This shaft turns a rubber track's drive sprocket; a chain drives it from one end. Positions are in mm from the track's middle, the chain side negative.
- Ball bearings 25 × 52 × 15: one from −79 to −64, the other from 66 to 81.
- Track sprocket hub, bore 30, from −38 to 9, on a key 8 × 7 × 40. A loose spacer fills the space from 9 to 66.
- Chain sprocket, bore 25, from −135 to −107, on a key 8 × 7 × 25. A collar lies between it and the bearing.
- A loose collar fills the space from 81 to 93.
- Washers with M10 bolts clamp everything from both ends, at −135 and 93.
- Torque peaks at 110 N·m, with 2.85 kN of chain pull at −110.6.
- About 112 rpm, wet and dirty.

Both clamped stacks need something to push against, so a 35 mm collar is left standing between −64 and −38. The inner bearing seats on one side of it and the sprocket hub on the other. From there the shaft is 30 mm under hub and spacer, and 25 mm at both ends. Everything goes on from its own end.

The chain pulls 39 mm outside the middle of its bearing: 2,850 × 39 = 111 N·m, or 73 MPa in the 25 mm section. With 36 MPa of torsion that makes about 96 MPa combined, comfortable for C45.

Each end stops 0.5 mm short of its washer, so the bolts clamp the stack and not the shaft. The ends are tapped M10, 26 mm deep.

It is turned, then two keyways 4 mm deep are milled in line. The bearing seats are ground to 25.01 mm for a light press. The steel is then zinc-plated with both 25 mm ends masked, because 8 µm of zinc would bring the seats to 25.026 mm, too tight for the bearings and the chain sprocket. The bare seats are greased at assembly.

The model, in CadQuery:

```python
"""Track shaft."""

import cadquery as cq

PLATE = 4
LEAD_IN = 0.5
SKIRT_V = 92  # outer face of a skirt, the side plate that carries a bearing's housing
INSIDE_V = SKIRT_V - PLATE
END_BOLT, END_TAP = 10, 26
SPROCKET_T = 20
HUB_FLANGE_T = 10
HUB_TAIL = 18
HUB_BORE = 30
HUB_L = SPROCKET_T - 1 + HUB_FLANGE_T + HUB_TAIL
HUB_V = -SPROCKET_T / 2 - HUB_FLANGE_T - HUB_TAIL
SHAFT_BEARING = (25, 52, 15, 33.6)  # 6205-2RS
HOUSING_LIP = 7
BEARING_FLOAT = 2  # the outer bearing locates the shaft, and the inner one follows the gap between the welded skirts
FIXED_V = INSIDE_V - HOUSING_LIP - SHAFT_BEARING[2]
FLOATING_V = BEARING_FLOAT - FIXED_V
SEAT_D = 25.01
SHOULDER_D = 35
KEY_W = 8
KEY_H = 7
KEY_SINK = 4
SHORT_KEY = 25
HUB_KEY = 40
SHAFT_END_V = SKIRT_V + 1
CHAIN_HUB_L = 28
CHAIN_FACE_V = -107  # the chain sprocket turns its teeth to the skirt, so that the chain runs close to the bearing
CHAIN_END_V = CHAIN_FACE_V - CHAIN_HUB_L


def turned(corners):
    """The solid of revolution about z of a half section, given as (radius, z)."""
    return cq.Workplane("XZ").polyline(corners).close().revolve(360, (0, 0, 0), (0, 1, 0))


def shaft_section(steps):
    """steps: (diameter, from, to), end to end; every step that stands proud has a lead-in."""
    corners, radii = [(0, steps[0][1])], [0] + [d / 2 for d, _, _ in steps] + [0]
    for k, (d, start, end) in enumerate(steps):
        r = d / 2
        corners += [(r - LEAD_IN, start), (r, start + LEAD_IN)] if r > radii[k] + LEAD_IN else [(r, start)]
        corners += [(r, end - LEAD_IN), (r - LEAD_IN, end)] if r > radii[k + 2] + LEAD_IN else [(r, end)]
    return corners + [(0, steps[-1][2])]


def shaft(steps, keys=()):
    """Tapped at both ends; keys: (middle, length, shaft diameter) of the keyways, which face +x."""
    part = turned(shaft_section(steps))
    for end in (">Z", "<Z"):
        part = part.faces(end).workplane(origin=(0, 0, 0)).hole(END_BOLT, END_TAP)
    for middle, length, d in keys:
        keyway = (
            cq.Workplane("YZ", origin=(d / 2 - KEY_SINK, 0, middle))
            .slot2D(length, KEY_W, 90)
            .extrude(KEY_H)
        )
        part = part.cut(keyway)
    return part


CHAIN_KEY_V, HUB_KEY_V = CHAIN_FACE_V - 1 - SHORT_KEY / 2, HUB_V + HUB_L / 2
TRACK_SHAFT_STEPS = [
    (SEAT_D, CHAIN_END_V + 0.5, FLOATING_V),
    (SHOULDER_D, FLOATING_V, HUB_V),
    (HUB_BORE - 0.02, HUB_V, FIXED_V - 0.5),
    (SEAT_D, FIXED_V - 0.5, SHAFT_END_V - 0.5),
]
TRACK_SHAFT_KEYS = [(CHAIN_KEY_V, SHORT_KEY, 25), (HUB_KEY_V, HUB_KEY, HUB_BORE)]

result = shaft(TRACK_SHAFT_STEPS, TRACK_SHAFT_KEYS)
```
